Please design the rearmost cross member of a crawler's steel hull. It joins two reinforcing plates whose inner faces are 678 mm apart. Measure from its middle, on the hull's centreline.

Each plate carries a track sprocket. At worst this puts 2.1 kN of tension and, if the other members gave no help, 460 N·m of bending into the cross member.

It also carries electrics, all screwed down from above once the hull is closed below:
- a plate of motor drivers, about 6 kg shared with another member, on two M6 screws 50 mm either side of the middle;
- a fuse holder on two M4 screws, 225 and 287 mm to the left.

The hull floor lies 30.5 mm below the member's axis, and the driver plate's underside 30 mm above it. The reducers begin 44 mm in front. One per machine, 30 a year.

Bending governs, and it comes with twist from two independent tracks, so a closed section suits. I choose 50 × 50 × 2.5 mm S235 tube, sawn square to 678 mm and welded between the plates. At an M6 nut's hole its section modulus is about 6,050 mm³, so 460 N·m gives 76 MPa. The 2.1 kN of tension adds about 5 MPa.

The tube clears the floor by 5.5 mm and leaves 5 mm under the driver plate. That is the height of an M6 weld nut, so the nuts also serve as the plate's feet.

A 2.5 mm wall is too thin for a good thread, and nobody can reach inside to hold a nut. The top wall therefore has pilot holes for weld nuts: 8 mm for the M6 pair and 6 mm for the M4 pair. The bottom wall stays whole. The tube is powder-coated with the hull.

CAD program (build123d, mm):

```python
"""Rear cross tube."""

from build123d import *

HULL_W = 700
HULL_T = 3
INNER_W = HULL_W - 2 * HULL_T
PAD_T, CROSS_TUBE_WALL = 8, 2.5
CROSS_TUBE_L = INNER_W - 2 * PAD_T
REAR_TUBE_X = -600
BEAM = 50
BEAM_WALL = 3
BEAM_R = 5
OUTRIGGER_X = 275
WELD_NUT = {4: (9, 3.5, 6), 6: (11, 5, 8)}  # DIN 929: across flats, height, pilot hole
DRIVER_PLATE_SCREWS = [(x, s * y) for x, y in ((REAR_TUBE_X, 50), (-OUTRIGGER_X, 190)) for s in (-1, 1)]
AUX_FUSE = dict(size=(76, 28, 24), screws=[(-31, 0), (31, 0)], posts={"in": (-14, 0), "out": (14, 0)})
ON_REAR_TUBE = {"aux fuse": (AUX_FUSE, REAR_TUBE_X, 256, 90)}


def tube_section(size, wall, radius):
    with BuildSketch(Plane.YZ) as section:
        RectangleRounded(size, size, radius)
        RectangleRounded(size - 2 * wall, size - 2 * wall, radius - wall, mode=Mode.SUBTRACT)
    return section.sketch


def circles(plane, d, places):
    with BuildSketch(plane) as holes:
        with Locations(*places):
            Circle(d / 2)
    return holes.sketch


def turned_about(unit, point):
    """Where a point of a screwed-down unit lies in the product's X and Y."""
    _, x, y, turn = unit
    p = Vector(*point).rotate(Axis.Z, turn)
    return x + p.X, y + p.Y


def unit_screws(units):
    return [turned_about(unit, p) for unit in units.values() for p in unit[0]["screws"]]


def square_tube(length, size=BEAM, wall=BEAM_WALL, radius=BEAM_R, mitres=(0, 0), holes=()):
    """A sawn tube along X about its middle. A mitred end is short on the +Y side. holes: (d, [(x, y)], through both walls or only the +Z one)."""
    with BuildPart() as tube:
        extrude(tube_section(size, wall, radius), amount=length / 2, both=True)
        for way, mitred in zip((-1, 1), mitres):
            if mitred:
                split(bisect_by=Plane(origin=(way * (length - size) / 2, 0, 0), z_dir=(way, 1, 0)), keep=Keep.BOTTOM)
        for d, places, through in holes:
            extrude(circles(Plane.XY, d, places), amount=size, both=through, mode=Mode.SUBTRACT)
    return tube.part


def tube_nuts(x):
    """The driver plate's weld nuts on the cross tube at x."""
    return [(y, 0) for u, y in DRIVER_PLATE_SCREWS if u == x]


holes = [(WELD_NUT[6][2], tube_nuts(REAR_TUBE_X), False), (WELD_NUT[4][2], [(y, 0) for _, y in unit_screws(ON_REAR_TUBE)], False)]

result = square_tube(CROSS_TUBE_L, wall=CROSS_TUBE_WALL, holes=holes)
```
